Under the body of a quadcopter, four arms 6 mm thick meet in pairs on the centre line, below a 3 mm floor plate. This piece closes the joint from beneath. Each motor lifts with up to 22 N, 121 mm out from the centre line, and so tries to open the underside of the joint. Measured from the craft's centre (y to the nose), M3 bolts pass at (±8, 21.5), (±15, 21.5) and (±8, -39.5), and M3 countersunk screws at (±15.25, 10.25) and (±15.25, -20.25). The front arms' roots cover y = 5.5 to 27.8 and the rear ones y = -43.7 to -11.8. The craft lands on this side, on dry ground. The yearly need is 3,000.

Thrust puts this plate in tension. With 3 mm of laminate its middle lies 9 mm below the middle of the floor plate, so each pair of arms pulls it with 22 × 121 / 9 = 296 N. Even across the front screw holes that is under 10 MPa, so phenolic laminate will do, routed to shape without tooling.

The plate covers the arms' roots over 70 × 40 mm and draws in to 28 mm between the two pairs, where there is no arm to clamp. The four countersinks are 6.72 mm across and leave 1.2 mm of straight hole in the sheet. The six bolts have plain 3.2 mm holes; their heads stand below the plate, and the craft lands on them and not on the laminate.

CAD program (CadQuery, mm):

```python
"""Belly plate. Its underside up"""

import cadquery as cq

M3_HOLE = 3.2
COUNTERSINK_D = 6.72  # ISO 10642 M3
BELLY_T = 3
FRONT_HEEL = 5.5  # the front arms' roots reach back past the stack screws
FRONT_POST = (8, 21.5)
REAR_POST = (8, -39.5)
ARM_BOLT = (15, 21.5)
STACK_Y = -5
STACK_PITCH = 30.5


def outline(corners):
    """A flat face through corners (x, y, radius), anticlockwise."""
    points = [c[:2] for c in corners]
    sketch = cq.Sketch().polygon(points + points[:1])
    for x, y, r in corners:
        sketch = sketch.vertices(cq.selectors.NearestToPointSelector((x, y, 0))).fillet(r).reset()
    return sketch


def symmetric(right):
    """The corners of a right half, from its rear to its front, and their mirror images."""
    return right + [(-x, y, r) for x, y, r in reversed(right) if x]


def pairs(*places):
    return [(side * x, y) for x, y in places for side in (1, -1)]


def square(pitch, y=0):
    return pairs((pitch / 2, y + pitch / 2), (pitch / 2, y - pitch / 2))


STACK_HOLES = square(STACK_PITCH, STACK_Y)

right = [(12.3, -43.7, 4), (12.3, -33, 6), (20, -25, 5), (20, -16, 4), (14, -10, 5), (14, 0, 5), (20, FRONT_HEEL, 4), (20, 26.5, 4)]
plate = (
    cq.Workplane("XY")
    .placeSketch(outline(symmetric(right)))
    .extrude(BELLY_T)
    .faces(">Z")
    .workplane(origin=(0, 0, 0))
    .pushPoints(pairs(FRONT_POST, ARM_BOLT, REAR_POST))
    .hole(M3_HOLE)
    .pushPoints(STACK_HOLES)
    .cskHole(M3_HOLE, COUNTERSINK_D, 90)
)

result = plate
```
